Your part is the front wall of the hot-air box round an incubator's chamber. All heights are from the bench, depths from the cabinet's front face.

The chamber slides in through this wall from the front. Outside it measures 502 x 602 mm with 76 mm corners, centred 440 mm up. Metal should not touch metal there. A board of insulation, cut to fit the chamber closely, is stuck on the wall's front and seals the joint; its rear face is 24.5 mm deep.

The box's side walls have their inner faces 574 mm apart. Floor and roof each bring a flange that laps the rear of your wall, at 25.5 mm deep. The floor's flange reaches up to 78 mm, the roof's down to 749 mm; their bends start at 66 and 761 mm.

Air inside is a little over 180 °C during sterilising, with a cut-out at 250 °C. Each incubator takes one, so 1,500 a year.

This wall closes the box round a chamber that has to pass through it. It is 1 mm galvanised sheet, laser cut, folded and spot welded, and it needs no coating inside the insulation.

The opening is 505 x 605 mm with 77.5 mm corners. That is 1.5 mm of clearance all round the chamber: enough to slide it in without scraping, and narrow enough for the insulation in front to cover.

Only the two upright edges are folded, 14 mm rearward, to lap the side walls. Floor and roof already bring flanges to the other two edges, so those stay flat, at 66 and 761 mm, where the neighbours' bends begin. The side returns are shorter than the wall, from 80 to 747 mm, which leaves 2 mm to the flanges of floor and roof.

Round the opening, the sheet is 34.5 mm wide at the sides, 18.5 mm above and 71.5 mm below. The insulation has a flat face to stick to on every side.

The part in OpenSCAD (millimetres):

```openscad
// Jacket front.

$fn = 192;

WIDTH = 680;
TOP = 815;
UNDER = 12;
MID = 440;
SHEET = 1;
BASE_T = 2;
POST_T = 2.5;
HALF = WIDTH / 2;
POST_BACK = SHEET + POST_T;
MOUTH_W = 500;
MOUTH_H = 600;
MOUTH_R = 75;
MAT = 50;
THIN_MAT = 20;
MAT_PLAY = 1;
MAT_X = HALF - SHEET - MAT;
MAT_TOP = TOP - SHEET - MAT;
JACKET_X = MAT_X - MAT_PLAY;
JACKET_LOW = UNDER + BASE_T + MAT;
JACKET_HIGH = MAT_TOP - MAT_PLAY;
JACKET_FRONT = POST_BACK + MAT_PLAY + THIN_MAT;
JACKET_MID = (JACKET_LOW + JACKET_HIGH) / 2;
JACKET_H = JACKET_HIGH - JACKET_LOW;

// Local x points to -x, y to +z and z to +y.
module rear(x, y, z) {
    translate([x, y, z]) rotate([90, 0, 180]) children();
}

// Sheet that bends up from x = 0, with inner radius t, to this height.
// It starts t inside the panel.
module flange(width, t, height) {
    step = 360 / $fn;
    rotate([90, 0, 0])
        linear_extrude(width, center = true)
            polygon(concat(
                [[-t, 0]],
                [for (a = [-90 : step : 0]) [2 * t * cos(a), 2 * t + 2 * t * sin(a)]],
                [[2 * t, height], [t, height]],
                [for (a = [0 : -step : -90]) [t * cos(a), 2 * t + t * sin(a)]],
                [[-t, t]]
            ));
}

// A panel of w x h outside, with flanges of this height and span at +x and -x.
module tray(w, h, t, height, span) {
    reach = w / 2 - 2 * t;
    translate([-reach, -h / 2, 0]) cube([2 * reach, h, t]);
    for (side = [0, 1])
        mirror([side, 0, 0]) translate([reach, 0, 0]) flange(span, t, height);
}

module jacket_end() {
    tray(2 * (JACKET_X - SHEET), JACKET_H - 4 * SHEET, SHEET, 14, JACKET_H - 32);
}

module mouth(grow) {
    offset(r = MOUTH_R + grow)
        square([MOUTH_W - 2 * MOUTH_R, MOUTH_H - 2 * MOUTH_R], center = true);
}

difference() {
    rear(0, JACKET_FRONT, JACKET_MID) jacket_end();
    rear(0, JACKET_FRONT, MID)
        translate([0, 0, -SHEET]) linear_extrude(4 * SHEET) mouth(SHEET + 1.5);
}
```
